In the gas-oil cylinder that balances a robot's arm, the piston holds up to 295 bar of oil on its rod side, while the other side is open to air, and moves through about 204 mm at every large swing. The datum is the shoulder of the 30 mm rod, where a thread M24, 32 long with a 6 mm relief next to the shoulder, enters the piston; round it lie a steel bore of 56, a seal for a groove of 45 by 4.2 and two guide bands 4 wide and 1.55 thick. It may be at most 80 mm long, no oil may pass along the thread, and 300 a year are needed.

Oil that creeps along the thread must end in a blind hole, so I don't bore the piston through. With 52 mm of length, the M24 thread is 37 deep, and about 5 mm of floor remain beyond the drill's tip.

The oil pulls the rod with 29.5 × 1,756 mm² = 52 kN. The thread bears more, for oil that has crept into the blind hole presses on its floor too: 29.5 × 2,463 mm², the whole bore, makes 73 kN. Spread over about 25 mm of engaged thread, of which the roots in the piston fill seven eighths, that shears it at some 44 MPa, which cast iron bears. It is turned from continuously cast bar.

The body measures 55.6, so the bands, in grooves of 52.9, keep it 0.2 mm off the steel bore. They sit near the two ends, with a gap of 28 mm and the seal between them, and so resist tilting. A blind piston can't be held from behind by a nut or a hexagon through it; two holes of 6 mm in the back face take a pin spanner.

CAD program (CadQuery, mm):

```python
"""Piston. z = 0 is its back face, on the air side; the rod's shoulder, the datum, bears on the face at z = 52."""

from math import radians, tan
import cadquery as cq

PITCH = 3  # of the rod's M24 thread
CONE = 140  # the drill's angle
BORE = 56
PISTON_L = 52
ROD_THREAD = (24, 32)


def spun(profile):
    """Revolves a profile of (radius, height) about the z axis."""
    return cq.Workplane("XZ").polyline(profile).close().revolve(360, (0, 0, 0), (0, 1, 0))


def drill_tip(d):
    return d / 2 / tan(radians(CONE / 2))


PISTON_SEAL, PISTON_GUIDES = (BORE - 11, 24, 4.2), [(BORE - 3.1, z, 4) for z in (8, 40)]  # grooves to ISO 7425-1 and ISO 10766
GUIDED = 0.4  # the guide bands keep the piston off the steel bore by half of this

result = cq.Workplane("XY").circle((BORE - GUIDED) / 2).extrude(PISTON_L).edges("%CIRCLE").chamfer(1)

for d, z, width in [PISTON_SEAL, *PISTON_GUIDES]:
    result = result.cut(cq.Workplane("XY", origin=(0, 0, z)).circle(BORE).circle(d / 2).extrude(width))

# its thread is blind, so that no oil passes; two holes take a pin spanner
r, depth = ROD_THREAD[0] / 2, ROD_THREAD[1] + 5
core_d, deep = ROD_THREAD[0] - PITCH, depth + 2 * PITCH
thread = spun([
    (0, PISTON_L),
    (r, PISTON_L),
    (r, PISTON_L - depth),
    (core_d / 2, PISTON_L - depth),
    (core_d / 2, PISTON_L - deep),
    (0, PISTON_L - deep - drill_tip(core_d)),
])
pin_hole = spun([(0, 0), (3, 0), (3, 8), (0, 8 + drill_tip(6))])

result = result.cut(thread)
for x in (19, -19):
    result = result.cut(pin_hole.translate((x, 0, 0)))
```
